Two fingers of a robot's claw are opened and closed by links, and each pair of links needs an anchor on the claw's barrel.

- Barrel: steel, 75 mm in diameter, plain for 83 mm behind its front end. A plunger slides in its 45 mm bore with 0.08 mm of play. The anchors sit on opposite sides.
- Link pin: 8 mm, square to the barrel, 52 mm from its axis and 24 mm behind its front end. The pin is fixed in the links and turns in the anchor.
- Links: one on each side of the anchor, their inner faces 36.4 mm apart.
- Force: 6.3 kN along the barrel at overload, both directions, leaning up to about 10 degrees as the claw opens.
- The two pins must be parallel for the fingers to meet.
- 60 a year; mud and water.

The anchor has to become one with a steel barrel, so I make it of S355 and weld it on. It is a block milled from bar, with its back hollowed to the barrel's 37.5 mm radius so that it seats without a gap.

The block is 36 mm wide and guides the links with 0.2 mm of play on each side. The turning pin bears over that full width: 6.3 kN / (8 × 36) = 22 MPa, low enough to do without a bush. Along the barrel it is 30 mm long, from 10 to 40 mm behind the front end. The pin's force acts 14.5 mm off the barrel's surface and tries to peel the block away, and the length spreads that over the weld. Outside the hole 6 mm of metal remains.

Welding pulls the blocks, and a reamer would only follow a hole that has gone askew. So the blocks are welded on without the 8 mm holes that the program shows: these are drilled and reamed afterwards, both in one clamping, which keeps the two pins parallel. Welding also draws the barrel's bore, which is therefore finished after it too.

Bare S355 would rust in mud and water, so barrel and anchors are nickel-plated together at the end. The sizes given are those after plating.

The part in FreeCAD (millimetres):

```python
"""Claw lug, as it sits on the barrel: z runs forward along the barrel's axis, with the barrel's front end at z = 356, and x points out to the pin."""

import math
import FreeCAD as App
import Part
from FreeCAD import Vector

CLAW_BARREL_D = 75
LUG_PIN = (52, 332)
CLAW_PIN_D = 8
FINGER_IN = 12
FINGER_T = 6
FINGER_OUT = FINGER_IN + FINGER_T


def make_claw_lug():
    x, z = LUG_PIN
    bottom = z - 16
    barrel_r = CLAW_BARREL_D / 2
    inner = math.sqrt(barrel_r**2 - FINGER_OUT**2)  # where the sides meet the barrel
    outer = x + 10
    r = 2
    mid = r * (1 - math.sqrt(0.5))

    a = Vector(inner, -FINGER_OUT, bottom)
    b = Vector(outer - r, -FINGER_OUT, bottom)
    c = Vector(outer, -FINGER_OUT + r, bottom)
    d = Vector(outer, FINGER_OUT - r, bottom)
    e = Vector(outer - r, FINGER_OUT, bottom)
    f = Vector(inner, FINGER_OUT, bottom)
    outline = Part.Wire([
        Part.LineSegment(a, b).toShape(),
        Part.Arc(b, Vector(outer - mid, -FINGER_OUT + mid, bottom), c).toShape(),
        Part.LineSegment(c, d).toShape(),
        Part.Arc(d, Vector(outer - mid, FINGER_OUT - mid, bottom), e).toShape(),
        Part.LineSegment(e, f).toShape(),
        Part.Arc(f, Vector(barrel_r, 0, bottom), a).toShape(),
    ])
    lug = Part.Face(outline).extrude(Vector(0, 0, 30))

    pin_hole = Part.makeCylinder(CLAW_PIN_D / 2, 2 * FINGER_OUT, Vector(x, -FINGER_OUT, z), Vector(0, 1, 0))
    return lug.cut(pin_hole)


result = make_claw_lug()
Part.show(result)
```
